In a 200 A meter socket, each of the meter's blades slides between two copper strips. Copper goes slack when it is warm for years, so something else has to keep the strips pressed on the blade: about 190 N on each strip with the blade in.

Measure from the middle of the blade, which is 19 mm wide and 2.4 thick, and heights from the strips' seat. The strips are 2 mm thick and 22.5 wide; their outer faces are 6.4 mm apart at rest. Between heights 11 and 21.2 both are narrowed to 21 mm. A plastic cap covers them from 21.5 up.

The piece goes on from one edge of the strips, by hand, before they are bolted down, and must not come off or touch the blade. Walls stand 9.5 mm to the side. There are 18 in a cabinet, so 36,000 a year.

A U-shaped clip of steel strip, 1.3 x 10 mm, reaches round both copper strips from one edge. Each leg has a knee that presses near the middle of its strip, so the blade is gripped evenly across its width.

The clip sits in the narrowed part, 10 mm in a height of 10.2, and the shoulders there keep it from creeping up or down. Its back bears on the strips' edges 10.5 mm from the middle, 1 mm clear of the blade. At the open end each leg hooks past the strips' other edge, and flares beyond the hook so that a push snaps it on.

The program draws the clip as it sits, with its knees 6.5 mm apart. Made to that shape it would hardly press at all, as the blade, pinched near the strips' tips, holds their outer faces about as far apart. So each leg is formed 2.5° further in than drawn, which brings its knee in by 10.6 x tan 2.5° = 0.46 mm; the strips push it back out.

Leg, bend and half the back all yield: the squares of their levers to the knee, summed along the strip, come to 155 + 400 + 360 = 915 mm³, so the push takes 0.46 x 206,000 x 1.83 / 915 = 190 N. That is why the steel is 1.3 mm thick: 1.2 would give only 190 x (1.2 / 1.3)³ = 150 N. Forming the legs still further in would bring the tips of the flares inside the strips' outer faces, and a push would no longer snap the clip on.

In the back, 190 N on a 10.6 mm lever then gives 2,014 / (10 x 1.3² / 6) = 715 MPa. That needs hardened steel: C45, formed soft on a multi-slide, then brought to 45 HRC. A zinc flake coat protects it, as electroplating could make steel this hard brittle.

The part in CadQuery (millimetres):

```python
"""Jaw spring, drawn as it sits on the strips; free, each leg is bent 2.5 degrees further in."""

import cadquery as cq

JAW_T = 2
JAW_GAP = 2
JAW_WAIST, JAW_WAIST_Z = 21, (11, 21.2)  # seat of the spring, whose back stays 1 clear of the blade
SPRING_T = 1.3  # for 190 N on each strip
SPRING_W = 10
SPRING_R = 1.8


def bent(line, width, t, r):
    """Bent sheet, extruded up from z = 0: the metal lies to the left of the line, and r is the inside radius of all bends."""
    near = [cq.Vector(*p) for p in line]
    ways = [(b - a).normalized() for a, b in zip(near, near[1:])]
    lefts = [cq.Vector(-w.y, w.x) for w in ways]
    far = [p + (a + b) * (t / (1 + a.dot(b))) for p, a, b in zip(near, lefts[:1] + lefts, lefts + lefts[-1:])]
    outside = [a.cross(b).z > 0 for a, b in zip(ways, ways[1:])]
    inner = [f if o else n for n, f, o in zip(near[1:-1], far[1:-1], outside)]
    outer = [n if o else f for n, f, o in zip(near[1:-1], far[1:-1], outside)]

    sheet = cq.Workplane("XY").polyline(near + far[::-1]).close().extrude(width)
    for corners, radius in ((inner, r), (outer, r + t)):
        middles = [p + cq.Vector(0, 0, width / 2) for p in corners]
        sheet = (
            sheet.edges("|Z")
            .filter(lambda e: any((e.Center() - m).Length < 0.001 for m in middles))
            .fillet(radius)
        )
    return sheet


JAW_HALF = JAW_GAP / 2 + JAW_T
SPRING_LEG = [(JAW_HALF + x, y) for x, y in ((1.4, 16.2), (-1, 13), (1.2, 8.7), (0.2, -0.5), (2.4, -JAW_WAIST / 2))]
SPRING_LINE = SPRING_LEG + [(-x, y) for x, y in reversed(SPRING_LEG)]

spring = bent(SPRING_LINE, SPRING_W, SPRING_T, SPRING_R).translate((0, 0, JAW_WAIST_Z[0]))

result = spring
```
